This tray carries the control electronics and slides into a round housing of 198 mm bore, fixed to the end cap. Datum: housing axis; z from the cap's outer joint face; mm.

- Cap's inner face at z = 10, with M6 threads at x = ±25, 22 below the axis.
- Mounting face 45 below the axis, to z = 372 at most.
- Circuit board (0.15 kg) on M3 standoffs: x = ±60, z = 75 and 225.
- Multiplexer (0.35 kg), M4: x = −22, z = 260 and 350.
- Heading sensor (0.06 kg), M4: x = 58, z = 287 and 323.
- A support shoe (0.4 kg) below at z = 305, on M4 countersunk screws at x = ±40. Its top is 48 below the axis.
- Leads from the cap's lower connectors must come up near z = 56.
- Drawn out, it hangs from the cap alone.
- Dry; 12 a year.

The mounting face and the shoe's top are 3 mm apart, which sets the sheet. I use 5052-H32 because it bends without cracking, here round an inside radius of 4 mm.

One bend makes an 80 mm wide tab that bolts to the cap. From z = 40 the tray widens to 170 mm. Its lower corners then lie 97.6 mm from the axis, 1.4 mm clear of the bore.

A slot of 70 × 20 mm lets the leads through, for they come up within 25 mm of the middle. Beside it 100 mm of metal is left. When the tray hangs from the cap, about 1.4 kg acts 200 mm beyond the slot. That gives 2.75 N m / 150 mm³, or 18 MPa, well below the sheet's yield.

The weakest section lies between the slot's ends and the tab's corners, and it limits the slot's length. With a slot of 130 mm, only a strip 6 mm wide on each side, from z = 40 to 46, would join the tab to the metal beside the slot, and half of 2.9 N m would twist it. That would give 1.46 N m / (0.246 × 6 × 3² mm³), or 110 MPa of shear, while the sheet yields at about 92 MPa (160 / √3). The tray could then stay twisted once it had hung from the cap. With 70 mm, the narrowest metal between slot and tab corner is 12 mm wide. It runs aslant, so the same 1.46 N m partly bends it, with 1.0 N m / 18 mm³ or 56 MPa, and partly twists it, with 1.07 N m / (0.282 × 12 × 3² mm³) or 35 MPa. Together that equals a pull of 82 MPa, about half the sheet's yield of 160.

The laser cuts outline, slot and unit holes in one go. Only the shoe's holes are countersunk afterwards, so their screws lie flush under the units.

The model, in CadQuery:

```python
"""Control tray."""

import cadquery as cq

CAP_FLOOR = 10
TRAY_T, TRAY_R, TRAY_Y, TRAY_W, TRAY_END, TRAY_TAB, TRAY_BOLTS = 3, 4, -45, 170, 372, (80, -12), [(-25, -22), (25, -22)]
TRAY_SLOT = (70, 20)  # short, to leave 12 mm of metal at the tab's corners
TRAY_SLOT_Z = 56
SHOE_BOLT = 40
CONTROL_SHOES = (305,)
CONTROL_UNITS = [("Multiplexer", -22, 305), ("Heading sensor", 58, 305)]
UNIT_SIZE = {"Motor drive": (46, 88, 180), "Converter": (96, 55, 96), "Contactor": (46, 60, 64), "Insulation monitor": (46, 70, 32),
             "Multiplexer": (104, 36, 110), "Heading sensor": (40, 24, 56)}
BOARD_Z = 150
BOARD_HOLES = (120, 150)


def grid(w, h):
    return [(x, y) for x in (-w / 2, w / 2) for y in (-h / 2, h / 2)]


def countersink(body, points, d):
    """For an ISO 10642 screw."""
    return body.pushPoints(points).cskHole(d * 1.1, d * 2.24, 90)


def unit_screws(units):
    return [(x, z + side * (UNIT_SIZE[name][2] / 2 - 10)) for name, x, z in units for side in (-1, 1)]


def board_screws():
    return [(x, BOARD_Z + z) for x, z in grid(*BOARD_HOLES)]


TRAY_NECK = CAP_FLOOR + 30
CONTROL_TRAY_HOLES = [(x, z, 4.5) for x, z in unit_screws(CONTROL_UNITS)] + [(x, z, 3.4) for x, z in board_screws()]


def shoe_screws(shoes):
    return [(side * SHOE_BOLT, z) for z in shoes for side in (-1, 1)]


mid = TRAY_Y - TRAY_T / 2
back = TRAY_Y - TRAY_T
outer = TRAY_R + TRAY_T

# The bent tab, drawn in its edge view
piece = (
    cq.Workplane("YZ")
    .moveTo(TRAY_TAB[1], CAP_FLOOR)
    .lineTo(back + outer, CAP_FLOOR)
    .tangentArcPoint((-outer, outer))
    .lineTo(back, TRAY_NECK)
    .lineTo(TRAY_Y, TRAY_NECK)
    .lineTo(TRAY_Y, CAP_FLOOR + outer)
    .tangentArcPoint((TRAY_R, -TRAY_R))
    .lineTo(TRAY_TAB[1], CAP_FLOOR + TRAY_T)
    .close()
    .extrude(TRAY_TAB[0] / 2, both=True)
)
plate = cq.Workplane("XY", origin=(0, mid, TRAY_NECK)).box(
    TRAY_W, TRAY_T, TRAY_END - TRAY_NECK, centered=(True, True, False)
)
piece = piece.union(plate)

piece = (
    piece.copyWorkplane(cq.Workplane("XY", origin=(0, 0, CAP_FLOOR + TRAY_T)))
    .pushPoints(TRAY_BOLTS)
    .hole(6.6, TRAY_T)
)

# On the tray's front, local x is the part's z and local y its x
piece = (
    piece.copyWorkplane(cq.Workplane("ZX", origin=(0, TRAY_Y, 0)))
    .center(TRAY_SLOT_Z, 0)
    .slot2D(*TRAY_SLOT, angle=90)
    .cutBlind(-TRAY_T)
)
piece = piece.copyWorkplane(cq.Workplane("ZX", origin=(0, TRAY_Y, 0)))
for x, z, d in CONTROL_TRAY_HOLES:
    piece = piece.pushPoints([(z, x)]).hole(d, TRAY_T)
piece = countersink(piece, [(z, x) for x, z in shoe_screws(CONTROL_SHOES)], 4)

result = piece
```
